Background: closes one end of a pallet carrier and carries its devices. One design serves both ends. Sizes in mm: x from the centreline, z from the floor; on a corner face, along it from its line of frame threads at x ±411, positive towards the side.

Requirements:
- Cover z 43 to 213: front 736 wide, 45° corners 92 deep, sides to 359 behind the front. In the middle, cover a notch 124 wide up to z 288.
- Frame threads M6: front (±70, 150/195); right corner z 150; left corner z 70/150; sides, 334 back, z 70/150/195.
- Cable strip: M6 at (0, 150), thread needed here, and (0, 245), thread behind.
- Devices, M4 from inside: (±28, 109), (309/329, 84), (-244/-124, 157), (92/124, 192), (185, 122/142), (-200/-168, 122); right corner ±34 about z 92.
- Cable holes 12: (319, 118), (-184, 122), (150, 130) spare, (18, 268); right corner (24, 92). Gland M16: (-338, 135).
- The shop's deburring drum takes pieces up to 300 long.
- 200 a year.

Five flat faces in a row mean one strip of sheet with four bends of 45 degrees. No seams have to be welded or sealed, and every hole is cut by the laser while the sheet is flat. I use S235, 3.04 mm thick, bent to an inner radius of 3.2 mm.

The panel runs from z 42.9 to 213.5. A tongue 118 mm wide rises from its upper edge to z 287.6 and closes the notch with 3 mm to spare on each side. It is part of the same blank.

The cable strip's lower screw has no frame behind it, so the panel has an 8.7 mm hole for an M6 clinch nut there. All other frame and device screws pass through clearance holes.

Both ends share one pattern of holes. A plug shuts the spare cable hole; small screw holes that an end does not use stay open. The panel is too long to tumble, so its cut edges are brushed by hand before powder coating.

CAD program (build123d, mm):

```python
"""End panel. The outer face of the front is at y = -454; y = 0 is the middle of the carrier."""

from collections import namedtuple
from functools import cache
from build123d import *

SHEET = 3.04
PLATE_6 = 6.35
PLATE_8 = 7.94
PLATE_10 = 9.53
BEND_R = 3.2
BASE_Z = 36
FLOOR_Z = BASE_Z + PLATE_6
MAIN_Z = 214
LEDGE_Z = MAIN_Z + PLATE_10
BEAM_H = 57.15
TOP_Z = LEDGE_Z + BEAM_H
DECK_Z = TOP_Z + PLATE_8
WALL_X, WALL_Y = 460, 454  # the walls lie behind the axes of the scanners, which look along them
CORNER = 822  # the cut corners lie on x + y = CORNER
INNER_Y = WALL_Y - SHEET
NOTCH_X = 62
TUNNEL_Y = 95  # drawer tunnel
PILLAR_Z = LOW_Z, MID_Z, HIGH_Z = 70, 150, 195
END_PILLAR_X, SIDE_PILLAR_Y = 70, 120
LEAD_HOLE = 12
CLINCH = {6: (8.7, 11, 4)}  # shank, body, height
LAMP_Z = 109
LAMP_SIZE = (116, 46, 34)
LAMP_CABLE = (18, 16)
BUTTON_Z = 92
BUTTON_BOLTS = 68
GLAND_AT, SPARE_HOLE_AT = (-338, 135), (150, 130)
Fitting = namedtuple("Fitting", "at size bolts")
RADIO = Fitting((-184, 157), (165, 110, 16), [(-60, 0), (60, 0)])  # flat, to keep out of the scanner's view
READER = Fitting((108, 192), (56, 38, 34), [(-16, 0), (16, 0)])
RELEASE = READER._replace(at=(RADIO.at[0], 122))  # at the rear
BUZZER = Fitting((185, 132), (22, 35, 11), [(0, -10), (0, 10)])
JUNCTION = Fitting((319, 104), (38, 62, 32), [(-10, -20), (10, -20)])
LAMP = Fitting((0, LAMP_Z), LAMP_SIZE, [(-28, 0), (28, 0)])
UP = (0, 0, 1)
DOWN = (0, 0, -1)
HANGING = (Align.CENTER, Align.CENTER, Align.MAX)
CLEAR = {3: 3.4, 4: 4.5, 5: 5.5, 6: 6.6, 8: 9, 10: 11, 12: 13.5}
Holes = namedtuple("Holes", "d spots along depth pitch blind sink ream", defaults=(0, False, 0, False))


def four(x, y):
    return [(x, -y), (x, y), (-x, y), (-x, -y)]


def grid(size, centre=(0, 0)):
    return [(centre[0] + x, centre[1] + y) for x, y in four(size[0] / 2, size[1] / 2)]


def level(z, points):
    return [(x, y, z) for x, y in points]


def point(place, p):
    return tuple((place * Pos(*p)).position)


def way(place, direction):
    return tuple(Vector(point(place, direction)) - place.position)


def plain(d, spots, along, depth):
    return Holes(d, spots, along, depth)


def clear(m, spots, along, depth):
    return Holes(CLEAR[m], spots, along, depth)


def shifted(place, holes):
    return holes._replace(spots=[point(place, p) for p in holes.spots], along=way(place, holes.along))


def seats(holes, over=0):
    """Where the screws of these holes bear, so far above the mouths."""
    back = -Vector(holes.along)
    return [Plane(Vector(p) + back * over, z_dir=back).location for p in holes.spots]


def drill(*groups):
    """Holes in the part that is being built. Threads are plain, at the major diameter."""
    for holes in groups:
        with Locations(*seats(holes)):
            Cylinder(holes.d / 2, holes.depth, align=HANGING, mode=Mode.SUBTRACT)
            if holes.blind and holes.pitch:
                Cylinder((holes.d - holes.pitch) / 2, holes.depth + 3 * holes.pitch, align=HANGING, mode=Mode.SUBTRACT)
            elif holes.blind:
                with Locations((0, 0, -holes.depth)):
                    Cone(0, holes.d / 2, 0.3 * holes.d, align=HANGING, mode=Mode.SUBTRACT)
            if holes.sink:
                Cone(holes.d / 2, holes.sink / 2, (holes.sink - holes.d) / 2, align=HANGING, mode=Mode.SUBTRACT)


def block(x, y, z, mode=Mode.ADD):
    with Locations((sum(x) / 2, sum(y) / 2, sum(z) / 2)):
        Box(abs(x[1] - x[0]), abs(y[1] - y[0]), abs(z[1] - z[0]), mode=mode)


def folded(points, thickness=SHEET, radius=BEND_R):
    """Section of a bent sheet: points run along its outer face and turn left."""
    line = [Vector(p) for p in points]
    inward = [Vector(UP).cross(b - a).normalized() for a, b in zip(line, line[1:])]
    bends = [(corner + (a + b) * ((radius + thickness) / (1 + a.dot(b))), a, b) for corner, a, b in zip(line[1:], inward, inward[1:])]
    with BuildSketch() as section:
        with BuildLine():
            for inset, r in ((0, radius + thickness), (thickness, radius)):
                here = line[0] + inward[0] * inset
                for centre, a, b in bends:
                    Line(here, centre - a * r)
                    here = centre - b * r
                    ThreePointArc(centre - a * r, centre - (a + b).normalized() * r, here)
                Line(here, line[-1] + inward[-1] * inset)
            for k in (0, -1):
                Line(line[k], line[k] + inward[k] * thickness)
        make_face()
    return section.sketch


WALL = Plane.XZ.offset(WALL_Y).location
BUTTON_WALL = Plane((CORNER / 2, -CORNER / 2, 0), x_dir=(1, 1, 0), z_dir=(1, -1, 0)).location
SCANNER_WALL = Plane((-CORNER / 2, -CORNER / 2, 0), x_dir=(1, -1, 0), z_dir=(-1, -1, 0)).location
SIDE_WALLS = [Plane((side * WALL_X, -SIDE_PILLAR_Y, 0), x_dir=(0, side, 0), z_dir=(side, 0, 0)).location for side in (1, -1)]
LAMP_CABLE_Z = 268
CHANNEL_BOLTS_Z = (150, 245)


def in_wall(wall, kind, m, points):
    return shifted(wall, kind(m, level(0, points), DOWN, SHEET))


def bolts_of(fitting):
    return [(fitting.at[0] + x, fitting.at[1] + y) for x, y in fitting.bolts]


PANEL_LINE = [(-WALL_X, -TUNNEL_Y), (-WALL_X, WALL_X - CORNER), (WALL_Y - CORNER, -WALL_Y), (CORNER - WALL_Y, -WALL_Y), (WALL_X, WALL_X - CORNER),
              (WALL_X, -TUNNEL_Y)]
PANEL_Z = (FLOOR_Z + 0.5, MAIN_Z - 0.5)
JUNCTION_CABLE, BUTTON_CABLE = (JUNCTION.at[0], JUNCTION.at[1] + 14), (24, BUTTON_Z)
PANEL_HOLES = {
    "front": in_wall(WALL, clear, 6, [(side * END_PILLAR_X, z) for side in (1, -1) for z in (MID_Z, HIGH_Z)]),
    "button corner": in_wall(BUTTON_WALL, clear, 6, [(0, MID_Z)]),
    "scanner corner": in_wall(SCANNER_WALL, clear, 6, [(0, LOW_Z), (0, MID_Z)]),
    "right": in_wall(SIDE_WALLS[0], clear, 6, [(0, z) for z in PILLAR_Z]),
    "left": in_wall(SIDE_WALLS[1], clear, 6, [(0, z) for z in PILLAR_Z]),
    "fittings": in_wall(WALL, clear, 4, [spot for fitting in (LAMP, JUNCTION, RADIO, READER, BUZZER, RELEASE) for spot in bolts_of(fitting)]),
    "button": in_wall(BUTTON_WALL, clear, 4, grid((BUTTON_BOLTS, BUTTON_BOLTS), (0, BUTTON_Z))),
    "channel foot": in_wall(WALL, plain, CLINCH[6][0], [(0, CHANNEL_BOLTS_Z[0])]),
    "channel head": in_wall(WALL, clear, 6, [(0, CHANNEL_BOLTS_Z[1])]),
    "gland": in_wall(WALL, plain, 16.5, [GLAND_AT]),
    "cables": in_wall(WALL, plain, LEAD_HOLE, [JUNCTION_CABLE, RELEASE.at, SPARE_HOLE_AT, (LAMP_CABLE[0], LAMP_CABLE_Z)]),
    "button cable": in_wall(BUTTON_WALL, plain, LEAD_HOLE, [BUTTON_CABLE])}


@cache
def make_end_panel():
    with BuildPart() as panel:
        with BuildSketch(Plane.XY.offset(PANEL_Z[0])):
            add(folded(PANEL_LINE))
        extrude(amount=PANEL_Z[1] - PANEL_Z[0])
        block((3 - NOTCH_X, NOTCH_X - 3), (-WALL_Y, -INNER_Y), (PANEL_Z[1], DECK_Z - 1))
        drill(*PANEL_HOLES.values())
    return panel.part


result = make_end_panel()
```
